- The arched control tower of a machine housing has a rim of 2 mm painted sheet steel, which overhangs the tower's wall by 10 mm. Between this rim and the track of the sliding hood a groove stays open sideways, above the hood. This part closes it, so that fingers and wiping cloths stay out.
- Datum: the arch's centre.
- Rim: inside radius 766 mm. Hood track: outside radius 742 mm, fitted after the housing is painted.
- The groove starts level with the centre at the front and runs over the top to the rear, where the rim turns down 419 mm behind the centre, with a 10 mm inside bend.
- The hood's pane slides at radius 727 to 731 mm and is fitted through a rear notch, whose top is 608 mm above the centre.
- Load: hands and cloths only. Wiped with alcohol.
- One per machine, 120 a year.

The groove is 24 mm high and follows an arc, so a flat curved strip closes it. I cut it by laser from 2 mm DC01, the same kind of sheet as the rim. It can then be welded inside the rim's edge and painted with the housing, and it stiffens that free edge as well.

Its outer radius is 766 mm, to lie against the rim. The inner radius is 743 mm, 1 mm more than the track's, so the track still goes in after painting.

At the rear it ends straight, 419 mm behind the centre, with its outer corner rounded by 10 mm to sit in the rim's bend. Its lowest point there is √(743² - 419²) = 614 mm above the centre, about 6 mm over the notch, so the pane's way stays free.

One piece covers the whole arc, with no joints to collect dirt.

CAD program (build123d, mm):

```python
"""Tower lip. The arch's centre lies at x = 774, z = 984; x runs to the rear, z up."""

from math import acos, cos, degrees, radians, sin
from build123d import *

DEPTH = 1195
ARCH_X = 774
ARCH_Z = 984
UP = (0, 0, 1)
REAR = (1, 0, 0)
LEFT = (0, 1, 0)
AXES = {"X": REAR, "Y": LEFT, "Z": UP}
ADD = Mode.ADD
SHEET = 2
TOWER_R = 768
BACK_X = DEPTH - SHEET
TRACK_R = (716, 742)


def across(axis, level):
    return {"X": Plane.YZ, "Y": Plane.XZ, "Z": Plane.XY}[axis].offset(-level if axis == "Y" else level)


def outline(plane, points):
    """A closed sketch: (u, v) is a corner, (u, v, r) a rounded one, (u, v, -c) a chamfered one, ("arc", u, v) a point on the arc between its neighbours."""
    with BuildSketch(plane) as section:
        with BuildLine():
            for before, point, after in zip(points[-1:] + points[:-1], points, points[1:] + points[:1]):
                if point[0] == "arc":
                    ThreePointArc(before[:2], point[1:], after[:2])
                elif after[0] != "arc":
                    Line(point[:2], after[:2])
        make_face()
        for u, v, r in [point for point in points if len(point) == 3 and point[0] != "arc"]:
            (fillet if r > 0 else chamfer)(section.vertices().sort_by_distance((u, v, 0))[0], abs(r))
    return section.sketch


def prism(axis, points, span, mode=ADD):
    extrude(outline(across(axis, min(span)), points), max(span) - min(span), dir=AXES[axis], mode=mode)


def on_arch(r, angle):
    """(x, z) on a circle about the arch's centre; the angle rises from the front."""
    return ARCH_X - r * cos(radians(angle)), ARCH_Z + r * sin(radians(angle))


def angle_at(r, x):
    return degrees(acos((ARCH_X - x) / r))


def arch(r, start, end, corner=None):
    """The points of an arc of the arch; corner rounds its last one."""
    return [on_arch(r, start), ("arc", *on_arch(r, (start + end) / 2)), (*on_arch(r, end), *([corner] if corner else []))]


with BuildPart() as part:
    outer, inner = TOWER_R - SHEET, TRACK_R[1] + 1
    prism("Y", arch(outer, 0, angle_at(outer, BACK_X), 10) + arch(inner, angle_at(inner, BACK_X), 0), (0, SHEET))

result = part.part
```
